- Front panel of a robotic pool cleaner, below its carrying handle. It takes knocks and forms the floor of the hand opening.
- Datum: x from the centre line, y rearward, z up from the pool floor.
- Two chassis bosses at x ±88, y −172, with tops at z 120 and 3.4 mm holes.
- Behind: an upright wall at y −131. Below: a rounded brush cover, highest at z 96.3.
- Each side: a round wheel guard, 62.5 mm radius about y −146, z 69.5, from x 141 to 158.5. Tracks start at x 159.
- Handle underside at z 152, from y −203 back to y −187; fingers pass below it and close behind it. Outside x ±80 its frame comes down, to z 136.5 at x ±108, and on the +x side rises again to z 147 at x 155; stay below it.
- On the −x side a cable guard, 19 mm across, stands at x −137, y −198. Its tab runs back to about y −156.
- Brush tips reach y −219; stay behind them.
- Knock: 25 kg with trapped water at 0.2 m/s.
- Sun, chlorine and salt. 40,000 a year.

The knock is small: ½ × 25 kg × (0.2 m/s)² = 0.5 J. A moulded shell 2.8 mm thick suits that, and ASA keeps its colour in sun without paint.

The top decides whether a hand fits. A finger is up to about 20 mm thick. A floor that steps up to z 139 at the handle's back edge leaves only 13 mm there, some 7 mm too little for a hand to close round the handle. So the top has no step: from y −189 back to y −160 it lies level at z 127, which leaves 25 mm, and only then climbs, to z 166 at the rear wall. Ahead of y −189 it falls 2 mm to the front edge. The level part runs out to x ±106, past both ends of the handle; only the brush cover and the two bosses lie below it there. The lower edge runs at z 100 across the middle, 3.7 mm over the brush cover, and rises to z 134 at the sides to pass over the wheel guards.

One front corner is cut away outside x −124 and ahead of y −152, so that the cable guard and its tab stand free. Two cups reach down to the bosses. Each has a 2.5 mm floor for a 4.2 mm screw and a 9.4 mm bore, 4.5 mm deep, that sinks the head, up to 3.5 mm high, out of the fingers' way. A panel on the face is sunk 0.7 mm.

CAD program (CadQuery, mm):

```python
"""Bumper."""

import math
import cadquery as cq

WALL = 2.8  # shells
DRAFT = 1.0
ROOT_R = 0.8  # inside corner behind the top's front edge
SEAM_GAP = 0.3
CLEAR = 4.5
BUMPER_SCREW, BUMPER_SEAT_Z = (88, -172), 120
BULKHEAD_Y = -131


def slope(degrees):
    return math.tan(math.radians(degrees))


def mirrored(half):
    """An outline from its half on the plus side."""
    return [*half, *[(-p[0], *p[1:]) for p in half[::-1] if p[0]]]


def inset(points, by):
    """The outline moved inward; a third number is a corner's radius."""
    flat = [cq.Vector(p[0], p[1], 0) for p in points]
    hand = math.copysign(1, sum(a.cross(b).z for a, b in zip(flat, flat[1:] + flat[:1])))
    moved = []
    for before, here, after, given in zip(flat[-1:] + flat, flat, flat[1:] + flat[:1], points):
        a, b = (here - before).normalized(), (after - here).normalized()
        shift = cq.Vector(-a.y - b.y, a.x + b.x, 0) * (hand * by / (1 + a.dot(b)))
        radius = given[2] if len(given) > 2 else 0
        moved.append((here.x + shift.x, here.y + shift.y, radius and max(radius - by * math.copysign(1, hand * a.cross(b).z), 0.4)))
    return moved


def outline(plane, points, offset):
    """A closed wire through the points, with their corner radii."""
    flat, corners = [cq.Vector(p[0], p[1], 0) for p in points], []
    for before, here, after, given in zip(flat[-1:] + flat, flat, flat[1:] + flat[:1], points):
        radius = given[2] if len(given) > 2 else 0
        if radius:
            a, b = (before - here).normalized(), (after - here).normalized()
            half = a.getAngle(b) / 2
            corners.append([
                here + a * (radius / math.tan(half)),
                here + (a + b).normalized() * (radius / math.sin(half) - radius),
                here + b * (radius / math.tan(half)),
            ])
        else:
            corners.append([here])
    start = corners[0][0]
    wire = cq.Workplane(plane).workplane(offset=offset).moveTo(start.x, start.y)
    for i, corner in enumerate(corners):
        if i:
            wire = wire.lineTo(corner[0].x, corner[0].y)
        if len(corner) == 3:
            wire = wire.threePointArc((corner[1].x, corner[1].y), (corner[2].x, corner[2].y))
    return wire.close()


def stack(plane, *levels):
    """A ruled loft through (place, outline) pairs."""
    return cq.Workplane(obj=cq.Solid.makeLoft([outline(plane, points, at).val() for at, points in levels], True))


def pins(centre, start, end, d, draft=0):
    """A round boss or hole on each side, d across at its start; draft narrows it on the way."""
    length, base = end - start, cq.Vector(*centre, start)
    if draft:
        solid = cq.Solid.makeCone(d / 2, d / 2 - length * slope(draft), length, base, cq.Vector(0, 0, 1))
    else:
        solid = cq.Solid.makeCylinder(d / 2, length, base, cq.Vector(0, 0, 1))
    return cq.Workplane(obj=solid).mirror("YZ", union=True)


def bumper_form(depth):
    """The bumper's face and top, and the floor of the hand recess."""
    plan = lambda y, x: inset(mirrored([(x, -100), (x, y + 30, 14), (x - 42, y + 7, 90), (0, y, 700)]), depth)
    middle = [(-230, 123), (-189, 127), (-160, 127), (-153, 132), (-139, 162), (-120, 171)]  # level where the fingers close round the handle, 25 under it
    low = [(-230, 123), (-189, 127), (-160, 127), (-153, 132), (-139, 149), (-120, 160)]
    corner = [(-230, 146), (-189, 146.3), (-160, 146.8), (-153, 146.9), (-139, 147.1), (-120, 147.3)]
    rows = [(x - 0.3 * depth * (x < 100), inset([*top, (-120, 60), (-230, 60)], depth)) for x, top in ((170, corner), (158, corner), (106, low), (92, low), (66, middle))]
    form = stack("XY", (95, plan(-214.5, 158)), (175, plan(-199, 155.5)))
    return form.intersect(stack("YZ", *rows, *[(-x, top) for x, top in rows[::-1]]))


def front_edge(edge):
    """Whether this is the middle of the top's front edge."""
    p = edge.positionAt(0.5)
    return abs(p.x) < 1 and p.y < -195 and p.z > 120


def cup_root(edge):
    """Whether a screw cup meets the underside of the top here."""
    p = edge.Center()
    return math.dist((abs(p.x), p.y), BUMPER_SCREW) < 8 and 123 < p.z < 126


# All that lies under the bumper's lower edge
under_front = outline("XZ", mirrored([(110, 100), (146, 123), (200, 127), (200, 50)]), 90).extrude(160)
under_sides = (
    outline("YZ", [(-196, 50), (-192, 118), (-176, 128), (-160, 134), (-90, 134), (-90, 50)], 134)
    .extrude(66)
    .mirror("YZ", union=True)
)

panel = (
    outline("XZ", mirrored([(52, 106, 6), (69, 127), (69, 140)]), 195)
    .extrude(30)
    .cut(bumper_form(0).translate((0, 0.7, 0)))
)

cups = pins(BUMPER_SCREW, BUMPER_SEAT_Z, 150, 14, -DRAFT).intersect(bumper_form(WALL / 2))

room = bumper_form(WALL).edges().filter(front_edge).fillet(ROOT_R)
behind = cq.Workplane("XY", origin=(-200, BULKHEAD_Y - SEAM_GAP, 60)).box(400, 60, 140, centered=False)
sleeve = cq.Workplane("XY", origin=(-200, -240, 60)).box(76, 88, 140, centered=False).edges("|Z").fillet(5)

bumper = (
    bumper_form(0)
    .cut(room)
    .cut(under_front)
    .cut(under_sides)
    .cut(panel)
    .cut(behind)
    .cut(sleeve)  # room for the cable sleeve
    .union(cups)
)
bumper = bumper.edges().filter(cup_root).fillet(WALL / 2)
bumper = (
    bumper
    .cut(pins(BUMPER_SCREW, BUMPER_SEAT_Z + 2.5, 160, 9.4, -DRAFT))
    .cut(pins(BUMPER_SCREW, BUMPER_SEAT_Z - 1, BUMPER_SEAT_Z + 3, CLEAR))
)

result = bumper
```
